The butts that a beach robot collects drop into this container in its nose. Crews empty it by hand, from below, without tools. It should hold 80 butts, about 3.5 ml each with the gaps between them, and lose the sand that comes along. Ten a year.

Coordinates: x left of the centre line, y aft of the front axle, z above ground. Fixed walls stand at y −222 and x 195, with the corner between them cut off from (134, −222) to (195, −174). Moving parts pass behind y −136 and right of x 98. Open jaws let the butt go above x 103 to 147, y −203 to −141; they pass at z 247. Below, keep above z 110.

Two steel plates, 30 × 12 mm and 1 mm thick, face down at z 238, in pockets 4 mm deep in blocks of 36 × 18 mm: one at (118, −215) along x, one at (188, −156) along y. They are there to hang the container from. Full, with damp sand, it may weigh 0.7 kg, and ruts jolt it with 2 g.

The room is an odd five-sided corner, so the bin takes its shape and is printed in PA12 powder with 2 mm walls. From z 176 to 242 it holds 0.35 litre, about 100 butts, and the rim stays 5 mm under the jaws. Its mouth is wider than the zone where butts fall.

It hangs by magnets. Two pads, 30 × 12 mm, enter the pockets and place the bin; each has seats for two 8 mm magnets. Full, it weighs 7 N, or 14 N on a 2 g bump. Its weight hangs to one side of the pads and pries at them: the bin tips about their outer corners, 31 mm from its centre of gravity, and the four magnets' levers about the same line add up to 54 mm. So each magnet has to hold 14 × 31 / 54, about 8 N, more than twice its even share. Thin steel weakens the pull, so this is to be tested. The pads' edges are chamfered to find the pockets by feel.

To empty it, a hand needs a grip underneath. A sump hangs down to z 163 with a 2 mm bead along two sides, and fingers hook over that and pull straight down.

Slots 3 mm wide in floor and sump let sand out and keep the butts.

CAD program (build123d, mm):

```python
"""Bin."""

from build123d import *

SIDES = (1, -1)
CUT = Mode.SUBTRACT
HANGING = (Align.CENTER, Align.CENTER, Align.MAX)
GLUE_GAP = 0.3
MAGNET_D, MAGNET_T, STRIKER = 8, 2, (30, 12, 1)
BIN_OUTLINE = [(100, -221), (134, -221), (194, -173), (194, -138), (100, -138)]  # 0.35 litre fill the nose's corner
BIN_Z, BIN_WALL, BIN_STEP = (176, 242), 2, (144, 181)  # beyond the step its floor lies higher
BIN_PADS, BIN_PAD_Z, BIN_SEAT_DEPTH, BIN_MAGNET_PITCH = [(118, -215, 0), (188, -156, 90)], 238, 4, 16  # x, y, turn
BIN_PLAY = 1
CRADLE_WALL = 3
SUMP_AT, SUMP, SUMP_Z, SUMP_BEAD, DRAIN_W, DRAIN_PITCH = (113, -161), (26, 24), 163, 2, 3, 6
FLOOR_R = 4


def within(frames, places):
    return [frame * place for frame in frames for place in places]


def holes(seats, d, depth, below=0):
    with Locations(*[place * Pos(0, 0, -below) for place in seats]):
        Cylinder(d / 2, depth, align=HANGING, mode=CUT)


BIN_SEATS = [Pos(x, y, BIN_PAD_Z) * Rot(0, 0, turn) for x, y, turn in BIN_PADS]
BIN_MAGNETS = within(BIN_SEATS, [Pos(v * BIN_MAGNET_PITCH / 2, 0, 0) for v in SIDES])


def ledges(play, mode):
    """The two blocks that hold the steel plates reach over the bin's wall; play is the room around them."""
    with Locations(*BIN_SEATS):
        Box(*[size + 2 * (CRADLE_WALL + play) for size in STRIKER[:2]], 2 * (BIN_SEAT_DEPTH + play), mode=mode)


(x0, y0), (x1, y1), (step, shelf) = BIN_OUTLINE[0], BIN_OUTLINE[3], BIN_STEP
with BuildPart() as tub:
    for wall, mode in ((0, Mode.ADD), (BIN_WALL, CUT)):
        for z, end in ((BIN_Z[0], step), (shelf, x1)):
            with BuildSketch(Plane.XY.offset(z + wall)) as plan:
                Polygon(*BIN_OUTLINE, align=None)
                with Locations((end, y0)):
                    Rectangle(x1 - x0, y1 - y0, align=Align.MIN, mode=CUT)
                fillet(plan.vertices(), FLOOR_R)
                offset(amount=-wall)
            extrude(amount=BIN_Z[1] - z, mode=mode)
        with BuildSketch(Plane.XY.offset(SUMP_Z + wall)):
            with Locations(SUMP_AT):
                Rectangle(*[size - 2 * wall for size in SUMP])
        extrude(amount=BIN_Z[0] - SUMP_Z, mode=mode)
    with BuildSketch(Plane.XY.offset(SUMP_Z)):  # the fingers hook over this bead
        with Locations(SUMP_AT):
            RectangleRounded(SUMP[0], SUMP[1] + 2 * SUMP_BEAD, SUMP_BEAD / 2)
    extrude(amount=BIN_WALL)
    ledges(BIN_PLAY, CUT)
    with Locations(*BIN_SEATS):
        Box(*STRIKER[:2], 2 * BIN_SEAT_DEPTH, align=HANGING)
    chamfer(tub.edges().filter_by_position(Axis.Z, BIN_PAD_Z, BIN_PAD_Z), 1)
    holes(BIN_MAGNETS, MAGNET_D + GLUE_GAP, MAGNET_T)
    with BuildSketch(Plane.XY.offset(SUMP_Z)):  # sand drains away
        for at, count in ((((x0 + step) / 2, y0 + 25), 6), (SUMP_AT, 3), (((step + x1) / 2, SUMP_AT[1] + 5), 6)):
            with Locations(at):
                with GridLocations(DRAIN_PITCH, 0, count, 1):
                    SlotOverall(16, DRAIN_W, rotation=90)
    extrude(amount=shelf + BIN_WALL - SUMP_Z, mode=CUT)

result = tub.part
```
